Design the undriven side arm of a hinged track section; it swings ±75° about the axle. Two a year.

Datum: axle axis; x along the arm, y up, z outward from the robot's middle.

- Pivot: plain bush, 148.08 outside, z 178 to 200, its 160 mm flange inboard.
- Cross member: ends at z 178; M10 threads at x 136, y -24, 0 and 24.
- End-wheel axle: x 415; 84 mm flange on z 213, pilot 24.92 x 6, six M8 threads on a 62 circle.
- Skid on z 213: M10 bolts at (165.7, -89.4) and (275.3, -79.5).
- Belt roller on z 213: at (220, 60), adjustable ±10 in y and held there; 14 mm spigot 9 long, M10 bolt with 28 x 4 washer behind.
- Chassis floor: underside at y 177, edge at z 190. Wheels turn from z 217.

Load at the end wheel: 800 N upward or sideways.

The pivot starts 12 mm inboard of the chassis edge and the wheel's seat lies outboard of it, so the arm is cranked. The hub fills z 178 to 200, the blade z 195 to 213. Between x 118 and 154 both join in a full 35 mm step, where three countersunk M10 screws hold the cross member.

That step must swing under the floor. A hollow in the top edge keeps its corner 175 mm from the axle, 2 mm inside the 177.

It is milled from a 6061-T6 block on both sides. Two pockets leave a 6 mm web. A side push of 800 N bends the blade at the first pocket, x 170: 800 × 245 / (63 × 18²/6) is about 58 MPa, counting only the full-thickness rims.

The roller's spigot slides in a 14.2 mm slot with a 10 mm wall, recessed behind for the washer. An M6 thread from the top edge takes a jack screw that pushes the spigot down. The skid's bolts have threads in the blade.

The part in FreeCAD (millimetres):

```python
"""Riding arm."""

import FreeCAD as App
import Part
from FreeCAD import Vector
from math import asin, atan2, cos, hypot, pi, radians, sin

SECTION_LENGTH = 415
ARM_IN, ARM_HUB_OUT, BLADE_IN, BLADE_OUT = 178, 200, 195, 213
BUSH_D = 148
WHEEL_D = 258
END_D = 183.1
CORD = 2  # from a belt's inner face to its cords, where it keeps its pitch of 58.8
END_PCD = 62
END_PILOT = 6
ROLLER_SPIGOT = 14
ROLLER_TRAVEL = 10
ROLLER_EAR = 28
SLOT_WALL = 10
JACK_DEPTH = 5
SECTION_ROLLER = (220, 60)
SKID_BOLT = 25
SKID_AT = 212
SECTION_SKID_PITCH = 110
CRANK_FROM, CRANK_TO, CROSS_X, CROSS_PITCH = 118, 154, 136, 24
B6205 = (25, 52, 15)
CLEARANCE = {3: 3.4, 4: 4.5, 5: 5.5, 6: 6.6, 8: 9, 10: 11}
SUNK_HEAD = 2.24
Y = Vector(0, 1, 0)
Z = Vector(0, 0, 1)


def polar(r, angle):
    return r * cos(radians(angle)), r * sin(radians(angle))


def runs(circles):
    """The straight runs of a band that goes anticlockwise round circles (x, y, r); a negative r lies outside it.
    Gives (start, end, heading in radians)."""
    out = []
    for (x0, y0, r0), (x1, y1, r1) in zip(circles, circles[1:] + circles[:1]):
        heading = atan2(y1 - y0, x1 - x0) + asin((r0 - r1) / hypot(x1 - x0, y1 - y0))
        side = Vector(sin(heading), -cos(heading), 0)
        out.append((Vector(x0, y0, 0) + side * r0, Vector(x1, y1, 0) + side * r1, heading))
    return out


def wrap(r, arriving, leaving):
    return (leaving - arriving) % (2 * pi) if r >= 0 else -((arriving - leaving) % (2 * pi))


def banded(circles, grow=0):
    """The face inside that band."""
    circles = [(x, y, r + grow) for x, y, r in circles]
    straight, edges = runs(circles), []
    for k, (x, y, r) in enumerate(circles):
        start, end, heading = straight[k]
        _, before, arriving = straight[k - 1]
        middle = heading - wrap(r, arriving, heading) / 2
        via = Vector(x + r * sin(middle), y - r * cos(middle), 0)
        edges += [Part.Arc(before, via, start).toShape(), Part.LineSegment(start, end).toShape()]
    return Part.Face(Part.Wire(edges))


def ring(count, pcd, z, start=0):
    return [Vector(*polar(pcd / 2, start + 360 * k / count), z) for k in range(count)]


def both(size):
    return -size, size


def slab(face, z0, z1):
    return face.translated(Z * z0).extrude(Z * (z1 - z0))


def drill(places, d, depth, way=Z, sink=0):
    """Cutters for holes whose mouths face the given way; a tapped hole stands at its major diameter."""
    cutters = [Part.makeCylinder(d / 2, depth, place, way * -1) for place in places]
    if sink:
        cutters += [Part.makeCone(sink / 2, 0, sink / 2, place, way * -1) for place in places]
    return cutters


def lead_in(place, d, way=Z, wide=0.5):
    """Cones the mouth of a milled bore, so wide at the face."""
    return Part.makeCone(d / 2 + wide, d / 2 - 0.2, wide + 0.2, place, way * -1)


def countersunk(places, m, depth, way=Z):
    return drill(places, CLEARANCE[m], depth, way, sink=round(SUNK_HEAD * m + 0.05, 1))


def tension_slot(x, y, face, thick):
    """A roller's spigot slides in it, and a jack screw pushes that down to tension the belt; its washer lies in a recess behind, and the bolt's head stands 2.4 mm out of that."""
    slot = [(x, y - ROLLER_TRAVEL, 0), (x, y + ROLLER_TRAVEL, 0)]
    jack_screw = Vector(x, y + ROLLER_TRAVEL + ROLLER_EAR + 1, face - JACK_DEPTH)  # starts 1 mm outside the ear
    return [
        slab(banded(slot, ROLLER_SPIGOT / 2 + 0.1), face - thick, face),
        slab(banded(slot, 15), face - thick, face - SLOT_WALL),
        *drill([jack_screw], 6, ROLLER_EAR - ROLLER_SPIGOT / 2 + 2, Y),
    ]


BELT_R, END_R = WHEEL_D / 2 + CORD, END_D / 2 + CORD  # at the cords
SECTION_BAND = [(0, 0, BELT_R), (SECTION_LENGTH, 0, END_R)]
RUN_START, RUN_END, RUN_HEADING = runs(SECTION_BAND)[0]

hub_r, tip_r, lug_r, bore, blade = 88, 70, 15, BUSH_D, BLADE_OUT - BLADE_IN
along = Vector(cos(RUN_HEADING), sin(RUN_HEADING), 0)
inward = Vector(-sin(RUN_HEADING), cos(RUN_HEADING), 0)
bolts = [RUN_START + along * (SKID_AT + x) + inward * (CORD + SKID_BOLT) for x in both(SECTION_SKID_PITCH / 2)]
roller_x, roller_y = SECTION_ROLLER
tip = Vector(SECTION_LENGTH, 0, 0)
waist = (160, 122, -40)  # here it swings past the floor
circles = [
    (0, 0, hub_r),
    *((bolt.x, bolt.y, lug_r) for bolt in bolts),
    (tip.x, tip.y, tip_r),
    (roller_x, roller_y + ROLLER_TRAVEL, ROLLER_EAR),
    waist,
]
arm = slab(banded(circles), ARM_IN, BLADE_OUT)

cutters = [
    Part.makeBox(CRANK_FROM + 200, 400, BLADE_OUT - ARM_HUB_OUT, Vector(-200, -200, ARM_HUB_OUT)),
    Part.makeBox(600 - CRANK_TO, 400, BLADE_IN - ARM_IN, Vector(CRANK_TO, -200, ARM_IN)),
    Part.makeCylinder(bore / 2, ARM_HUB_OUT - ARM_IN, Z * ARM_IN),
    lead_in(Z * ARM_HUB_OUT, bore),
    lead_in(Z * ARM_IN, bore, Z * -1),
]
for x0, x1, y0, y1 in ((CRANK_TO + 16, roller_x - 26, -62, 62), (roller_x + 28, SECTION_LENGTH - 48, -55, 56)):  # lightening pockets
    pocket = [(x0 + 10, y0 + 10, 10), (x1 - 10, y0 + 10, 10), (x1 - 10, y1 - 10, 10), (x0 + 10, y1 - 10, 10)]
    cutters.append(slab(banded(pocket), BLADE_IN + 6, BLADE_OUT))
cutters += tension_slot(roller_x, roller_y, BLADE_OUT, blade)
cutters.append(Part.makeCylinder(B6205[0] / 2, END_PILOT + 1, tip + Z * (BLADE_OUT - END_PILOT - 1)))
cutters.append(lead_in(tip + Z * BLADE_OUT, B6205[0]))
end_screws = [tip + place for place in ring(6, END_PCD, BLADE_IN, 30)]
cutters += countersunk(end_screws, 8, blade, Z * -1)
cross_screws = [Vector(CROSS_X, y, BLADE_OUT) for y in (-CROSS_PITCH, 0, CROSS_PITCH)]
cutters += countersunk(cross_screws, 10, BLADE_OUT - ARM_IN)
cutters += drill([bolt + Z * BLADE_OUT for bolt in bolts], 10, blade)

for cutter in cutters:
    arm = arm.cut(cutter)

result = arm.removeSplitter()
Part.show(result)
```
